- Top and rear face of the control console on a gait trainer.
- Datum: the console's rear face on its middle line, at the underside of its rim. Left and right are the user's.
- Rim: a U of tube 25 wide and 50 high with 3 mm edge rounding, open at the rear. It is 770 mm wide, 205 deep, and 67.5 in outside corner radius. The top lies on it.
- In the top: a 167 × 102 screen centred 96 ahead, with M3 studs at 179 × 70. Two M16 stop buttons, 290 to each side and 145 ahead. A 28.5 × 22 switch cut-out, 290 right and 62 ahead.
- In the rear face, 26 up: M16 sockets 268 to each side, M14 at 312 left, M20 at 312 right.
- The floor's M4 screws meet it 13 ahead, at the middle and 338 to each side.
- Stop buttons get struck by hand.
- 300 a year.

Top, rear wall and a lip for the floor's screws can all be one sheet. I use 2 mm DC01, laser-cut and folded twice, so no seam runs along the rear edge where the sockets are.

The top is 764 mm wide and ends 3 mm inside the rim's outline, where the tube's rounding begins. It therefore lies on flat steel for welding. The rear wall and lip are 719 mm wide and fit between the rim's side tubes, which are 720 apart.

The lip turns 22 mm forward under the console. Its three 5.4 mm holes take pressed-in M4 nuts, because 2 mm sheet is too thin for a useful thread. Socket holes are 0.3 mm over their threads. The screen's opening is 168 × 103, half a millimetre clear all round. The stop buttons sit near the front corners, close to the welded rim, which helps the sheet take a blow.

The model, in OpenSCAD:

```openscad
// Console top.

$fn = 96;
eps = 0.01;

SIDES = [1, -1];
CLEAR_M3 = 3.4;  // ISO 273 medium
CLINCH_NUT_M4 = 5.4;  // hole in sheet
TUBE_W = 50;
TUBE_H = 25;
FRAME_X = 360;
FRAME_OUT = FRAME_X + TUBE_W / 2;
CONSOLE_D = 205;
RIM_BEND = 55;
SKIN = 2;
CONSOLE_RETURN = 22;
RIM_X = FRAME_OUT - TUBE_H / 2;
RETURN_SCREWS = [for (x = [-338, 0, 338]) [x, -13]];
SCREEN_Y = -96;
SCREEN_BODY = [167, 102];  // round a 7 inch panel of 165 x 100
SCREEN_STUDS = [179, 70];
STOP_AT = [for (side = SIDES) [side * 290, -145]];
SWITCH_AT = [-290, -62];
SWITCH_CUT = [28.5, 22];
LOOM_X = [268, 312, -268, -312];  // sockets in the rear face: left hip, actuator, right hip, battery
HIP_SHELL = 16;  // thread: no plug fits a socket of another kind
LIFT_SHELL = 14;
SUPPLY_SHELL = 20;
LOOM_SHELLS = [HIP_SHELL, LIFT_SHELL, HIP_SHELL, SUPPLY_SHELL];

CONSOLE_TOP = TUBE_W + SKIN;
TOP_LAP = 10;  // rear sheet's reach under the top's outline


module console_outline(inset, rear) {
    side = FRAME_OUT - inset;
    front = inset - CONSOLE_D;
    corner = RIM_BEND + TUBE_H / 2 - inset;
    hull()
        for (s = SIDES) {
            translate([s * (side - corner), front + corner]) circle(corner, $fn = 256);
            translate([s * (side - 1), rear - 1]) circle(1);
        }
}

// Round holes through a sheet that lies on z = 0.
module holes(points, diameter) {
    for (p = points)
        translate([p.x, p.y, -eps])
            cylinder(d = diameter, h = SKIN + 2 * eps);
}

module top_cutouts() {
    translate([0, SCREEN_Y]) {
        translate([0, 0, -eps])
            linear_extrude(SKIN + 2 * eps)
                offset(r = 1)
                    square([SCREEN_BODY.x - 1, SCREEN_BODY.y - 1], center = true);
        holes([for (x = SIDES, y = SIDES) [x * SCREEN_STUDS.x / 2, y * SCREEN_STUDS.y / 2]], CLEAR_M3);
    }
    holes(STOP_AT, 16.2);
    translate([SWITCH_AT.x, SWITCH_AT.y, -eps])
        linear_extrude(SKIN + 2 * eps)
            square(SWITCH_CUT, center = true);
}

// One face of the bent sheet, filled towards the front.
module bent_face(inset) {
    bend = 2 * SKIN;
    hull() {
        for (z = [bend, CONSOLE_TOP - bend])
            translate([-bend, z]) circle(bend - inset);
        translate([-CONSOLE_RETURN - inset, inset])
            square([1, CONSOLE_TOP - 2 * inset]);
    }
}

// Bent sheet seen on edge: top lap, rear face and return.
module strip() {
    difference() {
        bent_face(0);
        bent_face(SKIN);
        translate([-CONSOLE_RETURN - 1, CONSOLE_TOP / 2])
            square([CONSOLE_RETURN + 1 - TOP_LAP, CONSOLE_TOP]);
    }
}

module rear_sheet() {
    difference() {
        rotate([90, 0, 90])
            linear_extrude(2 * (RIM_X - TUBE_H / 2 - 0.5), center = true)
                strip();
        for (i = [0 : len(LOOM_X) - 1])
            translate([LOOM_X[i], eps, CONSOLE_TOP / 2])
                rotate([90, 0, 0])
                    cylinder(d = LOOM_SHELLS[i] + 0.3, h = SKIN + 2 * eps);
        holes(RETURN_SCREWS, CLINCH_NUT_M4);
    }
}

union() {
    translate([0, 0, TUBE_W])
        difference() {
            linear_extrude(SKIN) console_outline(3, -2 * SKIN);
            top_cutouts();
        }
    rear_sheet();
}
```
